The plastic canopy of a crop sprayer lifts straight up off its frame. At one corner the antenna's tongue passes out through a notch in the canopy's wall, and spray must not follow it in.

Datum: middle of the tongue's underside.

- The tongue is flat, 30 mm wide and 1.9 mm thick.
- The notch is 34 mm wide and reaches 7 mm above the datum. Its upper corners have a radius of 3 mm. The wall is 1.9 mm thick.
- The antenna's lead, 2.5 mm in diameter, lies on the tongue 11 mm to one side of the middle.
- Another seal closes everything below the datum.
- The canopy comes off while seal, lead and tongue stay put.
- It meets splashes of farm chemicals, daily rinsing and sun, but no pressure.
- 300 a year.

The gap to close is an arch over a flat tongue, so the seal is a flat bridge cut from 4 mm EPDM sheet. EPDM stands water, sun and most water-based sprays. Oils and petroleum solvents, which some farm chemicals carry, swell it, so their splashes must be rinsed off the same day. Laser cutting needs no mould or die for 300 small pieces a year.

The outline is the notch's, grown by 0.5 mm at each side and at the top, to 35 x 7.5 mm with 3.5 mm upper corners. At the notch's own 34 x 7 mm it would have no squeeze, and the few tenths of a millimetre by which cut rubber and a plastic canopy vary could leave a slit for spray. An opening 30 x 1.9 mm sits over the tongue and leaves a foot on each side, 2.5 mm wide, which the canopy squeezes to 2 mm.

The lead gets a round-topped slot, 2.5 mm wide, that opens down on to the tongue. The seal is therefore laid over the lead, with nothing to thread or unplug. It is glued to the tongue, so it stays there when the canopy comes off. Under the round lead the slot's two lower corners stay open, about 0.3 mm² each, and spray can creep in through them. The lead must therefore be bedded on the tongue in a bead of neutral-cure silicone that fills both corners, and the seal laid over it while the bead is wet. Above the slot 3.1 mm of rubber remains.

At 4 mm the seal stands about 1 mm proud of the wall on each face, so the canopy still meets rubber if it sits slightly in or out.

The model, in OpenSCAD:

```openscad
// Tongue seal. A bridge over the antenna's tongue and lead, which fills their notch.
//
// It lies flat: y points up from the datum, and z out through the canopy's wall.

$fn = 96;

ARM_Z = 556;
PLATE_T = 1.9;
PLATE_GAP = 48;
DECK_Z = ARM_Z - PLATE_GAP / 2;  // upper face of the lower plate
TOP_Z = DECK_Z + PLATE_GAP + PLATE_T;
FOOT_D = 26;
CANOPY_Z = 531;
NOTCH_H = TOP_Z - PLATE_T - CANOPY_Z;
NOTCH_CORNER = 3.048;
MAST_TONGUE_W = FOOT_D + 4;
ANTENNA_LEAD_Y = 11;  // the antenna's lead lies on its tongue, so the canopy lifts off without it
TONGUE_NOTCH_W = MAST_TONGUE_W + 4;
TONGUE_NOTCH_H = NOTCH_H + 7;
SIGNAL_D = 2.5;
SEAL_T = 4;
TONGUE_SQUEEZE = 0.5;  // the seal is so much larger than its notch at each side and at the top

// Rectangle on the x axis, with its upper corners rounded
module arch(w, h, r) {
    hull() {
        translate([-w / 2, 0])
            square([w, h - r]);
        for (x = [-1, 1])
            translate([x * (w / 2 - r), h - r])
                circle(r);
    }
}

// Upright slot, centred
module slot(h, d) {
    hull()
        for (y = [-1, 1])
            translate([0, y * (h - d) / 2])
                circle(d = d);
}

module face() {
    difference() {
        arch(TONGUE_NOTCH_W + 2 * TONGUE_SQUEEZE,
             TONGUE_NOTCH_H - NOTCH_H + TONGUE_SQUEEZE,
             NOTCH_CORNER + TONGUE_SQUEEZE);
        square([MAST_TONGUE_W, 2 * PLATE_T], center = true);
        translate([ANTENNA_LEAD_Y, PLATE_T])
            slot(2 * SIGNAL_D, SIGNAL_D);
    }
}

linear_extrude(SEAL_T)
    face();
```
